The bed of an 840 mm twin-carriage slide carries two 15 mm wide guide rails and three screw supports that must line up; x runs from mid-length, y from the centreline and z from the underside. The rails sit at y = ±44, z = 22, with M4 screws every 60 mm from x = ±30; the supports have feet 61 mm wide at z = 16, M6 screws at y = ±21 and x = ±22, ±372 and ±391, and a 6 mm thrust pin each at (0, -21) and (±381.5, ∓21), taking 3 kN along x. Side covers 2.5 mm thick, flush at y = ±70, stand on z = 22 with M3 screws every 136 mm from x = 0 at z = 27; M4 screws for leads and earth enter the front at z = 17, x = ±85, ±235, ±275 and ±300, and the machine's M6 bolts come from below in rows at y = ±57 with varying spacing; 150 a year, and longer versions will follow.

The section is constant and longer beds will follow, so it is a 6063-T6 extrusion, sawn to 839.4 mm. It stops 0.3 mm short at each end, so that whatever bolts on there bears on the supports.

Alignment comes from two shoulders milled in one set-up: y = 36.5 for the rear rail and y = 30.5 for the feet. The matching front faces are cut back 0.3 mm, so nothing is held twice.

Hollow cells with 3 mm webs save weight. Between them the section stays solid from y = 14.5 to 27, where the M6 threads run through 16 mm. The pins press into holes of 5.98 mm, 10 mm deep: 3,000 / (6 × 10) = 50 MPa on the aluminium.

Because the bolt spacing varies, two T-slots with 6.6 mm necks run the full length. Windows at x = ±400 let the nuts in from below.

The model, in build123d:

```python
"""Base."""

from dataclasses import dataclass
from build123d import *

dowel_grip = 0.02
body_l = 840
body_w = 140
skin = 2.5
end_x, side_y = body_l / 2, body_w / 2
trim_x = end_x - 0.3  # the bed stops short at each end, so that what bolts on there bears on the screw supports alone
floor_z, land_z, land_y = 14.5, 16, 14.5
seat_z, shoulder_h, shoulder_gap = 22, 2.5, 0.3
gutter_z, wall_y, step_z, wall_z = 12, 62, 22, 32
web, cell_y = 3, (27, 39)
slot_y, slot_neck, slot_w, slot_h = 57, 6.6, 11, 5.5  # T-slots for DIN 557 M6 nuts
entry_x, entry_l, entry_w, entry_h, entry_r = 400, 18, 11.5, 3.5, 3.2  # the nuts go in from below
side_screw_z, side_screw_pitch = 27, 136
rail_y = 44
rail_w = 15
rail_pitch = 60
foot_t, foot_w, foot_screw_y = 10, 61, 21  # the feet lie against the rear wall of the base's trough
foot_dowel_d = 6
foot_screw_x, support_screw_x = (-48, -29), 22
trough_y = foot_w / 2
clip_stations = ((300, -1), (235, 1), (85, 1))  # power, encoder, sensors; loop below or above its screw
clip_z = 17
earth_x = 275
COARSE = {2.5: 0.45, 3: 0.5, 4: 0.7, 5: 0.8, 6: 1}
NY = (0, -1, 0)
PZ = (0, 0, 1)
BOTH = (-1, 1)
UP = (Align.CENTER, Align.CENTER, Align.MIN)


@dataclass
class Holes:
    """Like holes that open on one face: drilled, tapped or reamed, with a countersink or a counterbore (diameter, depth)."""

    name: str
    kind: str
    d: float
    depth: float
    face: tuple
    at: list
    through: bool = False
    sink: float = 0
    seat: tuple = ()
    run: float = 0  # the drilled depth, where it is not the usual one

    @property
    def pitch(self):
        return COARSE[self.d]

    @property
    def drill_d(self):
        return round(self.d - {"drill": 0, "ream": 0.2}[self.kind] if self.kind != "tap" else self.d - self.pitch + 0.001, 1)

    @property
    def drill_depth(self):
        return self.run or self.depth + (0 if self.through or self.kind == "drill" else 1 if self.kind == "ream" else 2.5 * self.pitch)

    def places(self, lift=0):
        """Where a screw or pin sits in each hole, so far above the face."""
        return [Location(Plane(at, z_dir=self.face)) * Pos(0, 0, lift) for at in self.at]


def grid(xs, ys, zs):
    return [(x, y, z) for x in xs for y in ys for z in zs]


def pair(offset):
    return (-offset, offset)


def spaced(pitch, count):
    return [pitch * (k - (count - 1) / 2) for k in range(count)]


rail_xs = spaced(rail_pitch, 14)
side_xs = spaced(side_screw_pitch, 7)
foot_dowel_at, support_dowel_at = (sum(foot_screw_x) / 2, -foot_screw_y), (0, -foot_screw_y)
foot_xs = [s * (end_x + x) for s in BOTH for x in foot_screw_x] + list(pair(support_screw_x))
foot_dowels = [(s * (end_x + foot_dowel_at[0]), s * foot_dowel_at[1], land_z) for s in BOTH]
base_rail_taps = Holes("rail threads", "tap", 4, 10, PZ, grid(rail_xs, pair(rail_y), [seat_z]))
base_foot_taps = Holes("support threads", "tap", 6, land_z, PZ, grid(sorted(foot_xs), pair(foot_screw_y), [land_z]), True)
base_dowels = Holes("support dowels", "ream", foot_dowel_d - dowel_grip, foot_t, PZ, [(*support_dowel_at, land_z), *foot_dowels], run=foot_t + 0.5)
base_side_taps = [Holes("cover threads", "tap", 3, side_y - skin - wall_y, (0, s, 0), grid(side_xs, [s * (side_y - skin)], [side_screw_z]), True) for s in BOTH]
base_clip_taps = Holes("cable clip threads", "tap", 4, side_y - wall_y, NY, grid([s * x for s in BOTH for x, _ in clip_stations], [-side_y], [clip_z]), True)
base_earth_taps = Holes("earth threads", "tap", 4, side_y - wall_y, NY, grid(pair(earth_x), [-side_y], [clip_z]), True)


def symmetric(half):
    """A whole outline from its right half."""
    return [*half, *[(-p[0], *p[1:]) for p in reversed(half)]]


def oblong(u0, u1, v0, v1, r=0):
    return [(u0, v0, r), (u1, v0, r), (u1, v1, r), (u0, v1, r)]


def outline(points):
    """A sketch through corners (u, v), or (u, v, radius) where they are rounded."""
    turn = sum(a[0] * b[1] - a[1] * b[0] for a, b in zip(points, [*points[1:], points[0]]))
    with BuildSketch() as sketch:
        Polygon(*[p[:2] for p in (points if turn > 0 else points[::-1])], align=None)
        for u, v, radius in (p for p in points if len(p) == 3 and p[2]):
            fillet(sketch.vertices().sort_by_distance((u, v, 0))[0], radius)
    return sketch.sketch


def spun(profile):
    """A solid of revolution about z from its (radius, z) profile."""
    with BuildPart() as solid:
        revolve(Plane.XZ * outline(profile), Axis.Z)
    return solid.part


def cut_holes(*patterns):
    """Cuts hole patterns into the part that is being built."""
    for holes in patterns:
        r, core = holes.d / 2, holes.drill_d / 2
        sink = holes.sink / 2 or (r + 0.3 if holes.kind == "ream" else 0)
        mouth = [(holes.seat[0] / 2, 0), (holes.seat[0] / 2, -holes.seat[1]), (r, -holes.seat[1])] if holes.seat else [(sink, 0), (r, r - sink)] if sink else [(r, 0)]
        point = [(0, -holes.depth)] if holes.through else [(core, -holes.depth), (core, -holes.drill_depth), (0, -holes.drill_depth - 0.6 * core)]
        with Locations(*holes.places()):
            add(spun(list(dict.fromkeys([(0, 0), *mouth, (r, -holes.depth), *point]))), mode=Mode.SUBTRACT)


def base_section(stock=0):
    """The base's outline and its cells; stock lies on the faces that are milled."""
    neck, wide, shoulder_y = slot_neck / 2, slot_w / 2, rail_y - rail_w / 2 + stock
    t_slot = [(slot_y - neck, 0), (slot_y - neck, web), (slot_y - wide, web), (slot_y - wide, web + slot_h), (slot_y + wide, web + slot_h), (slot_y + wide, web), (slot_y + neck, web), (slot_y + neck, 0)]
    wall = [(side_y, 0, 1), (side_y, step_z), (side_y - skin, step_z), (side_y - skin, wall_z, 0.5), (wall_y, wall_z, 0.5), (wall_y, gutter_z, 2)]
    seat = [(rail_y + rail_w / 2 + 1, gutter_z, 2), (rail_y + rail_w / 2 + 1, seat_z + stock), (shoulder_y, seat_z + stock), (shoulder_y, seat_z + shoulder_h), (trough_y + 1, seat_z + shoulder_h)]
    trough = [(trough_y - stock, seat_z + shoulder_h - 1 - stock), (trough_y - stock, land_z + stock), (land_y, land_z + stock), (land_y, floor_z)]
    cells = [oblong(-land_y, land_y, web, floor_z - web, 2), *[oblong(s * cell_y[0], s * cell_y[1], web, land_z - web, 2) for s in BOTH]]
    return symmetric(t_slot + wall + seat + trough), cells


def nut_entries():
    """The windows in the lips of the T-slots."""
    return [oblong(x - entry_l / 2, x + entry_l / 2, y - entry_w / 2, y + entry_w / 2, entry_r) for x, y, _ in grid(pair(entry_x), pair(slot_y), [0])]


outer, cells = base_section()
with BuildPart() as base:
    with BuildSketch(Plane.YZ):
        add(outline(outer))
        for cell in cells:
            add(outline(cell), mode=Mode.SUBTRACT)
    extrude(amount=trim_x, both=True)
    for entry in nut_entries():
        extrude(outline(entry), entry_h, mode=Mode.SUBTRACT)
    # The rear rail and the screws' supports lie against two shoulders that are milled together; the front ones are cut back.
    with Locations((0, rail_w / 2 - rail_y, seat_z), (0, -trough_y, land_z)):
        Box(body_l, 2 * shoulder_gap, wall_z, align=UP, mode=Mode.SUBTRACT)
    cut_holes(base_rail_taps, base_foot_taps, base_dowels, *base_side_taps, base_clip_taps, base_earth_taps)

result = base.part
```
